An operator steers a hanging glass lifter by a welded frame with two grips. Two identical horizontal bars, one above the other, tie the frame together.

Measured from the bar's middle:
- uprights of 40 mm square aluminium tube meet the bar at ±150;
- on the lower bar, the lifter's two arms, 10 thick, are welded to the front at ±90, and short posts of the same tube to the top at ±270;
- the grips' brackets, 35 wide, are welded to its back at ±270, and hold the grips 200 behind the bar;
- a control box stands on the upper bar on two vertical 16 mm pegs, 60 long, at -145 and -235. It must lift off by hand and not wobble.

Allow for a shove of 250 N on one grip. The frame rides on the lifted head, so weight counts. Damp air. 120 bars a year.

Weight and welding to the uprights point to the same aluminium tube as theirs: 40 x 40 x 3 in 6061, sawn to 580 mm. That covers the grip brackets at ±270 with a little to spare at each end.

Strength isn't the issue. If one bar took the whole shove, 250 N would act 120 mm outside an upright: 30 Nm on a section modulus of 3.4 cm³, across a peg hole, is 9 MPa. The 200 mm offset adds 50 Nm of twist, for another 6 MPa of shear. Even softened by welding, the tube has plenty left.

Two 16.5 mm holes go through both walls, so each peg is held by both, over a height of 40 mm, and the box stands firm without a screw. Both bars are drilled alike, which leaves one piece to stock.

The part in CadQuery (millimetres):

```python
"""Handle bar. Its length runs along z, with the middle at the origin, and its top faces +y."""

import cadquery as cq

HANDLE_W = 580
HANDLE_TUBE = 40
HANDLE_WALL = 3
CONSOLE_X = -190
CONSOLE_SCREW_PITCH = 90
PEG_HOLE = 16.5
BOTH = (-1, 1)


def box_section(w, h, wall, r, length):
    outer = cq.Workplane("XY").box(w, h, length).edges("|Z").fillet(r)
    inner = cq.Workplane("XY").box(w - 2 * wall, h - 2 * wall, length).edges("|Z").fillet(r - wall)
    return outer.cut(inner)


CONSOLE_SCREWS = [s * CONSOLE_SCREW_PITCH / 2 for s in BOTH]

peg_holes = (
    cq.Workplane("XZ", origin=(0, HANDLE_TUBE / 2, CONSOLE_X))
    .pushPoints([(0, x) for x in CONSOLE_SCREWS])
    .circle(PEG_HOLE / 2)
    .extrude(HANDLE_TUBE)
)

bar = box_section(HANDLE_TUBE, HANDLE_TUBE, HANDLE_WALL, HANDLE_WALL + 1, HANDLE_W).cut(peg_holes)

result = bar
```
